- Purpose: throw open the latch lever of a drop-out fuse as soon as the fuse link melts, and so start the link's tail out of the tube.
- Positions are from the journal's centre: x along the fuse tube, y along the journal, z outward.
- Space: round a 10 mm journal, between lever flanges 17 mm apart.
- It pushes between two flat faces, one on the fixed fork at x = −10 and one on the lever at x = +10 when latched. Both are 13 mm wide in y, centred, and usable up to z = 22.
- The link's tail crosses below, from z = −9 down.
- Torque when latched: 0.5 to 0.6 N·m. More would pull the taut link that holds the lever with over 30 N.
- The lever opens 50° and must still be pressed at the end.
- It stays latched for years outdoors in rain and frost, then has to act at once.
- Quantity: 3,000 a year.

A torsion spring fits here because the journal already runs through the space. It is bent from 1.8 mm stainless spring wire, which needs no plating outdoors.

It is drawn as latched, wound 80° from its free shape. That gives 190,000 × 1.8⁴ / (64 × 14.2 × 5.5) × 1.4 rad = 0.56 N·m. After the lever's 50° of travel 30° remain, or 0.21 N·m. The latched stress is 32 × 560 / (π × 1.8³) = 980 MPa, so the wire must be hard-drawn.

Winding tightens the coil, so the bore is set in that state: 12.4 mm, 1.2 mm clear of the journal all round. The 2 mm pitch leaves 0.2 mm between turns.

About five and a half turns bring both legs out on the same side, one to each face. Each leg leans out 6°, so that its end touches 19 mm from the journal; parallel legs would stand 2 mm short. The legs lie 10.9 mm apart along the journal, and one more turn would put them on the edges of the 13 mm faces.

The model, in CadQuery:

```python
"""Spring of the latch lever, as latched.

Here z runs along the journal, from the first leg at z = 0, and the legs point to -y, which is outward on the fuse.
The first leg is drawn parallel to y; in place the spring is turned 6 degrees about the journal, so that both legs lean out alike."""

import math

import cadquery as cq

COIL_D, COIL_WIRE, COIL_PITCH, COIL_TURNS, COIL_LEG, COIL_SPLAY = 14.2, 1.8, 2, 5.5, 20, 6
COIL_ANGLE = 360 * COIL_TURNS - 2 * COIL_SPLAY
COIL_H = COIL_PITCH * COIL_ANGLE / 360

coil = cq.Wire.makeHelix(COIL_PITCH, COIL_H, COIL_D / 2)
leg = cq.Edge.makeLine(cq.Vector(COIL_D / 2, -COIL_LEG, 0), coil.startPoint())
end_angle = math.radians(COIL_ANGLE + 90)
end_leg = cq.Edge.makeLine(
    coil.endPoint(),
    coil.endPoint() + cq.Vector(math.cos(end_angle), math.sin(end_angle), 0) * COIL_LEG,
)
path = cq.Wire.assembleEdges([leg, *coil.Edges(), end_leg])

spring = (
    cq.Workplane("ZX", origin=(COIL_D / 2, -COIL_LEG, 0))
    .circle(COIL_WIRE / 2)
    .sweep(path, transition="transformed")
)

result = spring
```
